- Sits between a drone's bottom plate and the battery strapped beneath it, and keeps the pack from sliding or being dented.
- Datum: the plate's centre, X forward, Y left.
- Battery: soft pouch cells, 58 x 31 mm, 46 g, from x −21 to 37, centred across.
- Screw heads under the plate, 3.8 mm across and 1.3 mm high, at (±19.4, ±7.2). They must stay within reach of a key.
- Access holes in the plate, 4 mm across, at x −6.75, 2.75 and 28.25, y ±12.75, to be left open.
- Load: a 30 N knock on the 250 g aircraft makes the pack push sideways or lengthwise with 5.5 N.
- Packs are changed after every heat, outdoors, at 0 to 35 °C.
- 2,000 a year.

Grip and a safe distance from the screw heads are the whole task. Chloroprene rubber gives the grip. At a friction of 0.5, the strap has to press with 11 N to hold the 5.5 N push.

A thickness of 2.5 mm keeps the pouch cells 1.2 mm off the 1.3 mm heads. The pad runs from x −20.5 to 34, nearly the pack's full length, so the pack lies level. It is 21 mm wide, because the access holes begin 10.75 mm from the centre line.

Notches 4.8 mm wide, open to the edges, leave the four heads free for a key without lifting the pad. At the rear they run out through the corners. All corners carry a 1.5 mm radius, so that daily pack changes do not peel them.

The pad is cut from self-adhesive sheet on a steel-rule die.

CAD program (CadQuery, mm):

```python
"""Battery pad."""

import cadquery as cq

INNER_SCREW = (19.4, 7.2)
MAT_T, MAT_W, MAT_REAR, MAT_FRONT, MAT_NOTCH, MAT_R = 2.5, 21, -20.5, 34, 4.8, 1.5  # keeps the pack from slipping and off the screw heads

x, y = INNER_SCREW
notch_depth = MAT_W / 2 - (y - MAT_NOTCH / 2)

# Notched round the heads of the inner arm screws.
notches = (
    cq.Workplane("XY")
    .rarray(2 * x, MAT_W, 2, 2)
    .rect(MAT_NOTCH, 2 * notch_depth)
    .extrude(MAT_T)
)

pad = (
    cq.Workplane("XY", origin=(MAT_REAR, 0, 0))
    .box(MAT_FRONT - MAT_REAR, MAT_W, MAT_T, centered=(False, True, False))
    .cut(notches)
    .edges("|Z")
    .fillet(MAT_R)
)

result = pad
```
